- Job: one of two parallel guide tracks of a gantry robot. Two carriages slide on it at up to 1 m/s.
- Datum: the guide axis, at mid-length.
- Bearings: dry polymer, 20.00 mm bore, 45 mm long. Their housings leave open only the quadrant more than 2 mm inboard of the axis and more than 2 mm below it.
- Supports: five ties at 0, ±240 and ±480 mm. Their seats lie 20 mm below the axis and reach from 4 to 31.4 mm inboard, each with an M8 thread 20.5 mm inboard.
- Ends: two clamping plates with a 20 mm bore on the axis; their outer faces are 1,480 mm apart. They hang on the two tracks and have no other support.
- Load: 300 N from one bearing, anywhere, in any direction across the axis.
- Carton dust, no grease.
- 600 a year.

The bearings need a round track that is supported through one open quadrant. An extrusion in 6063-T6 gives the round, its neck and a screw-down foot in one piece.

The round is 19.9 mm, which leaves running play in the 20 mm bearings, and has a 10 mm bore. The foot is 27 wide and 9.5 thick and lies wholly inboard, from 4 to 31 mm, so the housing can pass outside it. Screws go in beside the round, in 9 mm holes with 14 mm counterbores 5.4 deep, so low heads stay below the foot's top. Holes run at 120 mm pitch; the ties use five of the thirteen. A scored line marks their centres.

Between ties, 300 N bends the round alone by 300 × 240³ / (192 × 70,000 × 7,200) = 0.04 mm with its ends held. Past the outer ties the rail overhangs, and is far softer. The outermost bearing stops with its middle 208 mm beyond the tie. There 300 N bends the whole section, 14,500 mm⁴ about its weakest axis, by 300 × 208³ / (3 × 70,000 × 14,500) = 0.9 mm, even if the tie holds it square and the other track gives no help. Two more ties are needed, at ±600 mm, where the rail already has holes: they leave 88 mm of overhang and 0.07 mm. Hard anodising gives the dry bearings a wear surface. The sawn ends are broken 0.3 mm so they don't scrape the bearings when these are slid on.

CAD program (CadQuery, mm):

```python
"""Main rail."""

import cadquery as cq

CLEAR = {3: 3.4, 4: 4.5, 5: 5.5, 8: 9}
SINK = {3: (6.5, 3.4), 4: (8, 4.4), 5: (9.5, 5.4), 8: (14, 5.4)}  # counterbores; M8 takes the low head of DIN 7984
EDGE_BREAK = 0.3  # on the cut edges of pieces that are not tumbled
RAIL_L = 1480
ROUND_D, ROUND_UNDER, RAIL_BORE = 20, 0.1, 10  # the round is drawn to size, within 0.05
FOOT_W, FOOT_T, FOOT_OUT, FOOT_DROP = 27, 9.5, -4, 20  # the foot's outer edge and underside, from the round's centre
FOOT_IN, FOOT_TOP = FOOT_OUT - FOOT_W, FOOT_T - FOOT_DROP
NECK_FOOT, NECK_TOP = (-14.5, FOOT_TOP), (-8, -2.5)
RAIL_HOLE_X, RAIL_HOLE_PITCH, RAIL_HOLES = -20.5, 120, 13
RAIL_HOLE_YS = [(k - RAIL_HOLES // 2) * RAIL_HOLE_PITCH for k in range(RAIL_HOLES)]
SCORE = 0.4  # centre line along the foot


def rail_section():
    foot = [
        (FOOT_IN, -FOOT_DROP),
        (FOOT_OUT, -FOOT_DROP),
        (FOOT_OUT, NECK_TOP[1]),
        NECK_TOP,
        NECK_FOOT,
        (FOOT_IN, FOOT_TOP),
    ]
    score = [
        (RAIL_HOLE_X - SCORE, FOOT_TOP),
        (RAIL_HOLE_X, FOOT_TOP - SCORE),
        (RAIL_HOLE_X + SCORE, FOOT_TOP),
    ]
    return (
        cq.Sketch()
        .polygon(foot + foot[:1])
        .vertices("<X or <Y")
        .fillet(0.6)
        .reset()
        .circle((ROUND_D - ROUND_UNDER) / 2)
        .circle(RAIL_BORE / 2, mode="s")
        .polygon(score + score[:1], mode="s")
        .clean()
    )


rail = (
    cq.Workplane("XZ")
    .workplane(offset=-RAIL_L / 2)
    .placeSketch(rail_section())
    .extrude(RAIL_L)
    .faces("|Y")
    .edges()
    .chamfer(EDGE_BREAK)
)
rail = (
    rail.copyWorkplane(cq.Workplane("XY"))
    .pushPoints([(RAIL_HOLE_X, y) for y in RAIL_HOLE_YS])
    .cboreHole(CLEAR[8], SINK[8][0], SINK[8][1] - FOOT_TOP)
)
rail = rail.faces("<Z").edges("%CIRCLE").chamfer(EDGE_BREAK)

result = rail
```
